- Carries a drone's battery on top of its plastic tank. Datum: the tank's flat top and the drone's centre; x runs to the rear.
- Battery: 228 × 160 × 94 mm, 4.3 kg, centred at x = 9. It stands on two 3 mm rubber pads, 160 × 24 mm, lying lengthways 60 mm to each side.
- Two belts, 22 mm wide and 1.5 mm thick, pass under this part and round the battery at x = 0 and 93.
- Tank: four M4 inserts at x = −24 and 20, 94 mm to each side, with heads 3 mm high. Their places stray by 1%. Screws must be reachable with the battery in.
- The tank rises at x = −109, and the legs leave 148 mm to each side.
- Load: the battery at twice its weight, 84 N.
- Wet, with farm chemicals.
- 400 a year.

The tray is flat, and 400 a year do not call for a tool, so I rout it from 3 mm phenolic laminate. That does not rust, and does not conduct under a battery whose leads may chafe.

The plate is 226 × 176 mm, a little wider than the pack. The inserts lie further out, so a tab 60 mm long widens it to 204 mm just there. The screws then stand beside the battery, with washers 8 mm clear of it. Over 188 mm, 1% is 1.9 mm, and 6.5 mm holes under wide washers take that up.

The tray rests on the inserts' heads, and two more pads of the same 3 mm across its underside support it in front of them and behind. This leaves a gap over the tank in which the belts pass freely. They come up through slots of 26 × 4 mm, whose inner edges lie at the battery's sides, so the belts pull straight down.

Ten slots, 54 × 8 mm, vent the underside of the pack between the pads, which cover their outer ends.

CAD program (CadQuery, mm):

```python
"""Battery tray. z = 0 is its underside, 3 mm above the tank's flat top; x and y are the drone's."""

import cadquery as cq

FLOAT_D = 6.5
TRAY_X, TRAY_W, TRAY_T, TRAY_TAB = (-104, 122), 176, 3, (-2, 60, 204)
TRAY_SCREWS = [(x, y) for x in (-24, 20) for y in (-94, 94)]
TRAY_VENTS = [(x, y) for x in (-64, -46, -28, 28, 46) for y in (-38, 38)]
TRAY_VENT = (54, 8)
BATTERY = (228, 160, 94)
BELTS_X = (0, 93)
BELT_SLOT = (26, 4)
BELT_SLOTS = [(x, side * (BATTERY[1] / 2 + BELT_SLOT[1] / 2)) for x in BELTS_X for side in (-1, 1)]

tab = cq.Workplane("XY").moveTo(TRAY_TAB[0], 0).rect(*TRAY_TAB[1:]).extrude(TRAY_T)

tray = (
    cq.Workplane("XY")
    .moveTo(sum(TRAY_X) / 2, 0)
    .rect(TRAY_X[1] - TRAY_X[0], TRAY_W)
    .extrude(TRAY_T)
    .union(tab)
    .edges("|Z")
    .fillet(5)
    .pushPoints(BELT_SLOTS)
    .slot2D(*BELT_SLOT)
    .cutBlind(TRAY_T)
    .pushPoints(TRAY_VENTS)
    .slot2D(*TRAY_VENT, angle=90)
    .cutBlind(TRAY_T)
    .pushPoints(TRAY_SCREWS)
    .circle(FLOAT_D / 2)
    .cutBlind(TRAY_T)
)

result = tray
```
